This part joins the motor end of an underwater claw to the tube that carries its jaws. 20 a year.

Datum: z along the claw's axis, zero at the motor plate's rear face.

- Two posts take tongues 10 × 43, centred at x ±26.5, from z 52 to 65, outer −y corner bevelled 4. An M4 screw comes up each post's middle.
- Jaw tube: 21.9 diameter, ends at z 155, 4 mm cross pin along x at z 164.
- Push tube: 12.7, slides in a barbed bush, 16 × 5 with a 19 flange.
- A nut carriage of 14.9 radius sweeps z 70 to 117. A switch, 4 × 24 × 6, watches it from x 21.5, z 95.
- Wrist bearing: 30 mm flange, facing the part at z 177.4; it stops the claw sliding ahead.
- The claw turns; cable clips pass 44 from its axis.
- Screw force: 340 N either way.
- Sandy sea water.

Prongs, hub and ribs in one piece suit powder printing in PA12; only the seats need reaming.

The two prongs keep the tongues' 10 × 43 section all the way. They leave a 43 mm gap for the nut carriage up to a base at z 135. Each carries 170 N. Over 9.5 mm to the hub's collar, the 7 mm base sees about 4.6 MPa, and 6 mm ribs stiffen it further.

The hub is 30 across round a 22 seat. The jaw tube stands just clear of the seat's conical floor, so the cross pin holds it both ways. The pin bears on two 4 mm walls: 340 / 32 = 11 MPa.

The end widens to a 41 flange at z 177, which runs against the wrist bearing with 0.4 play. The barbed bush springs into an undercut in the base. Brass M4 inserts sit in the prongs' ends, and the switch lies in a 4 deep slot that leaves 6 mm of prong.

The model, in build123d:

```python
"""Lower fork."""

import math
from functools import cache
from build123d import *

PRINTED_SLIP = 0.3
EDGE = 0.5
ARM_W = 63
ARM_H = 43
PRONG_T = 10
PRONG_X, ARM_BEVEL = (ARM_W - PRONG_T) / 2, 4
CUFF_Z = (46, 50, 65)
PRONG_Z = 52
FORK_BASE_Z, COLLAR_Z, HUB_END_Z = (135, 142), 150, (172, 177)
COLLAR_D, HUB_D, HUB_END_D, RIB_T = 34, 30, 41, 6
HUB_STEP_Z = 157
HUB_HOLE_D = 3
HUB_HOLE_R = 17
PUSH_OD = 12.7
STROKE = 19
STOP_PIN_D = 4
STOP_PIN_Z = 164
GUIDE_SEAT = 22
GUIDE_Z = (155, 257.5)
BUSH_OD = 16
BUSH_L = 5
UNDERCUT_D = 16.6
UNDERCUT = (3.5, 5.5)
HOME_MAGNET_Z = 77
HOME_SIZE, HOME_CHIP, HOME_Z = (4, 24, 6), 3, HOME_MAGNET_Z + STROKE - 1  # the switch trips before the jaws are wide open
UP = (Align.CENTER, Align.CENTER, Align.MIN)
FLIP = Rot(180, 0, 0)
CUT = Mode.SUBTRACT


def polar(r, angle):
    return r * math.cos(math.radians(angle)), r * math.sin(math.radians(angle))


def rod(d, z0, z1, at=(Location(),), mode=Mode.ADD):
    with Locations(*at), Locations((0, 0, min(z0, z1))):
        Cylinder(d / 2, abs(z1 - z0), align=UP, mode=mode)


def hole(d, z0, z1, at=(Location(),)):
    rod(d, z0, z1, at, CUT)


def block(x, y, z, mode=Mode.ADD, at=(Location(),)):
    with Locations(*at), Locations((sum(x) / 2, sum(y) / 2, sum(z) / 2)):
        Box(abs(x[1] - x[0]), abs(y[1] - y[0]), abs(z[1] - z[0]), mode=mode)


def both(size):
    return -size / 2, size / 2


def prism(sketch, z0, z1, plane=Plane.XY, mode=Mode.ADD):
    """Extrudes a sketch along a plane's normal, from z0 to z1."""
    extrude(plane.offset(z0) * sketch, amount=z1 - z0, dir=plane.z_dir, mode=mode)


def outline(points, r=0):
    with BuildSketch() as sketch:
        Polygon(*points, align=None)
        if r:
            fillet(sketch.vertices(), r)
    return sketch.sketch


def rounded(width, height, r, at=(0, 0)):
    with BuildSketch() as sketch, Locations(at):
        RectangleRounded(width, height, r)
    return sketch.sketch


def turned(profile, mode=Mode.ADD):
    """Revolves a list of (radius, z) about z."""
    revolve(Plane.XZ * outline(profile), Axis.Z, mode=mode)


def cone(d0, d1, z0, z1, at=(Location(),), mode=CUT):
    with Locations(*at), Locations((0, 0, z0)):
        Cone(d0 / 2, d1 / 2, z1 - z0, align=UP, mode=mode)


def lead_in(d, at, size=EDGE):
    """Chamfers the mouth of a bore."""
    cone(d, d + 2 * size, -size, 0, at)


def insert_hole(m, length, at):
    hole(m + 1, 0, -length - 1, at)


def arm_flank(side):
    """The outer face of a prong, bevelled at its -y corner."""
    return [(side * (ARM_W / 2 - ARM_BEVEL), -ARM_H / 2), (side * ARM_W / 2, ARM_BEVEL - ARM_H / 2), (side * ARM_W / 2, ARM_H / 2)][::side]


def arm_section():
    return outline(arm_flank(1) + arm_flank(-1), 1)


def prong_section(side, grow=0):
    with BuildSketch() as sketch:
        add(outline(arm_flank(side) + [(side * (ARM_W / 2 - PRONG_T), -side * y) for y in both(ARM_H)], 1))
        if grow:
            offset(amount=grow)
    return sketch.sketch


HOME_SEAT = Pos(PRONG_X - PRONG_T / 2, 0, HOME_Z)
PRONG_SEATS = [Pos(x, 0, PRONG_Z) * FLIP for x in (-PRONG_X, PRONG_X)]
STOP_PIN = Pos(0, 0, STOP_PIN_Z) * Rot(0, 90, 0)


def fork_body():
    inner, (rear, front) = PRONG_X - PRONG_T / 2, FORK_BASE_Z
    prism(arm_section(), CUFF_Z[2] + 1, front)
    prism(rounded(2 * inner, 2 * (rear - PRONG_Z), 6, (0, PRONG_Z)), *both(ARM_H), Plane.XZ, CUT)
    for side in (1, -1):
        prism(prong_section(side), PRONG_Z, CUFF_Z[2] + 1)
    turned([(0, front), (COLLAR_D / 2 + 2, front), (COLLAR_D / 2, front + 2), (COLLAR_D / 2, COLLAR_Z), (HUB_D / 2 + 1, COLLAR_Z + 1), (HUB_D / 2 + 1, HUB_STEP_Z),
            (HUB_D / 2, HUB_STEP_Z + 1), (HUB_D / 2, HUB_END_Z[0] - 2), (HUB_D / 2 + 2, HUB_END_Z[0]), (HUB_END_D / 2, HUB_END_Z[0]), (HUB_END_D / 2, HUB_END_Z[1]), (0, HUB_END_Z[1])])
    prism(outline([(-ARM_H / 2, front), (ARM_H / 2, front), (ARM_H / 2, front + 8), (HUB_D / 2 - 1, front + 20), (1 - HUB_D / 2, front + 20), (-ARM_H / 2, front + 8)]), *both(RIB_T), Plane.YZ)
    prism(outline([(-PRONG_X, front), (PRONG_X, front), (HUB_D / 2 - 1, front + 17), (1 - HUB_D / 2, front + 17)]), *both(RIB_T), Plane.XZ)


def fork_holes():
    hole(PUSH_OD + 1.3, FORK_BASE_Z[0], GUIDE_Z[0])
    hole(BUSH_OD, FORK_BASE_Z[0], FORK_BASE_Z[0] + BUSH_L + 1)
    hole(UNDERCUT_D, *UNDERCUT, [Pos(0, 0, FORK_BASE_Z[0])])
    lead_in(BUSH_OD, [Pos(0, 0, FORK_BASE_Z[0]) * FLIP])
    hole(GUIDE_SEAT, GUIDE_Z[0], HUB_END_Z[1])
    cone(PUSH_OD, GUIDE_SEAT, GUIDE_Z[0] - 0.3 * (GUIDE_SEAT - PUSH_OD), GUIDE_Z[0])
    lead_in(GUIDE_SEAT, [Pos(0, 0, HUB_END_Z[1])])
    hole(STOP_PIN_D, *both(HUB_END_D), [STOP_PIN])
    hole(HUB_HOLE_D, HUB_END_Z[0] - 2, HUB_END_Z[1], [Pos(*polar(HUB_HOLE_R, angle)) for angle in range(45, 360, 90)])
    insert_hole(4, 8, PRONG_SEATS)
    block((0, HOME_SIZE[0]), (-ARM_H / 2, HOME_CHIP + PRINTED_SLIP), both(HOME_SIZE[2] + PRINTED_SLIP), CUT, [HOME_SEAT])


@cache
def make_lower_fork():
    with BuildPart() as fork:
        fork_body()
        fork_holes()
    return fork.part


result = make_lower_fork()
```
